Design the catch that keeps a toy's paw roller from running backward. Positions are (back, up) in mm from the roller's axis; the toy walks toward negative values.

- Roller: acetal, with a ratchet of 9 mm diameter and 20 notches, each 0.5 mm deep, 0.85 mm wide at the mouth and 0.75 at the floor. The ratchet's face runs from 1.0 to 2.9 mm beside the roller's middle plane.
- Seat in the paw: a pocket 6.8 mm long across the toy, 2.28 mm from front to back and 2.54 mm high, centred at (-9.9, 3.7) and 2.2 mm beside the roller's middle plane. It opens toward the roller, and the paw's two halves close on it from the sides.
- The paw's roof is 6.4 mm above the axis over the roller's top, and falls to 6.1 mm by 0.7 mm behind it.
- Forward, it should click over lightly, eight or more notches at each step, for hours. Backward, it holds 1.2 N.
- No grease, no adjustment. The yearly number is 400,000, four for each toy.

A separate spring and catch would be two tiny pieces in each paw. One nylon moulding does both: a block, a leaf and a hook. PA6 bears the endless bending and runs dry on acetal.

The block is 6.6 x 2.2 x 2.6 mm, slightly higher than its pocket, so the closing paw presses it tight.

The leaf is 0.6 mm thick, 1.3 mm wide and 8.5 mm long. To pass a tooth the hook rises by 0.7 mm from its free shape, which strains the root by 1.5 x 0.6 x 0.7 / 8.5² = 0.9%. The hook is made 0.2 mm too low for the notch's floor, so even in a notch it still presses a little.

As the roller runs forward, its teeth meet the hook's 40 degree back and lift it. Backward they meet the upright face and pull the leaf in tension, at about 1.5 MPa, so it can't buckle. They pull up to 1.05 mm under the leaf's middle, which adds up to 1.2 x 1.05 / (1.3 x 0.6² / 6) = 16 MPa of bending beside the hook. The sum is under half of the 40 MPa or so at which moist PA6 yields. Behind the hook the nose is short and low, to stay under the falling roof.

The model, in CadQuery:

```python
"""Pawl. A nylon leaf with a hook: the teeth lift it as the roller runs forward, and pull on it backward. Drawn round the roller's axis, x; x = 0 is the pawl's middle, 2.2 mm beside the roller's middle plane"""

import math
import cadquery as cq

RATCHET_D = 9
NOTCH = (0.85, 0.75, 0.5)
PAWL_W = 1.3
PAWL_T = 0.6
PAWL_RAMP = 40
PAWL_PRELOAD = 0.2
PAWL_ROOT = (-8.8, 3.7)
PAWL_BLOCK = (6.6, 2.2, 2.6)
PAWL_HOOK_Z, PAWL_NOSE = 4.85, (0.7, 0.3)  # z of the leaf at its hook; y and height of the nose, low enough to lift under a front paw's heel


(root_y, root_z), (nose_y, nose), (length, width, height) = PAWL_ROOT, PAWL_NOSE, PAWL_BLOCK
catch, low, land = 0.05 - NOTCH[0] / 2, RATCHET_D / 2 - NOTCH[2] - PAWL_PRELOAD, 0.2
block = (
    cq.Workplane("XY", origin=(0, root_y - width / 2, root_z))
    .box(length, width, height)
    .edges("|Y or |Z")
    .chamfer(0.3)
)

ramp = low + (nose_y - catch - land) * math.tan(math.radians(PAWL_RAMP))
leaf = (
    cq.Workplane("YZ")
    .polyline([
        (root_y, root_z - PAWL_T / 2),
        (catch, PAWL_HOOK_Z - PAWL_T / 2),
        (catch, low),
        (catch + land, low),
        (nose_y, ramp),
        (nose_y, ramp + nose),
        (catch, PAWL_HOOK_Z + PAWL_T / 2),
        (root_y, root_z + PAWL_T / 2),
    ])
    .close()
    .extrude(PAWL_W / 2, both=True)
)

result = block.union(leaf)
```
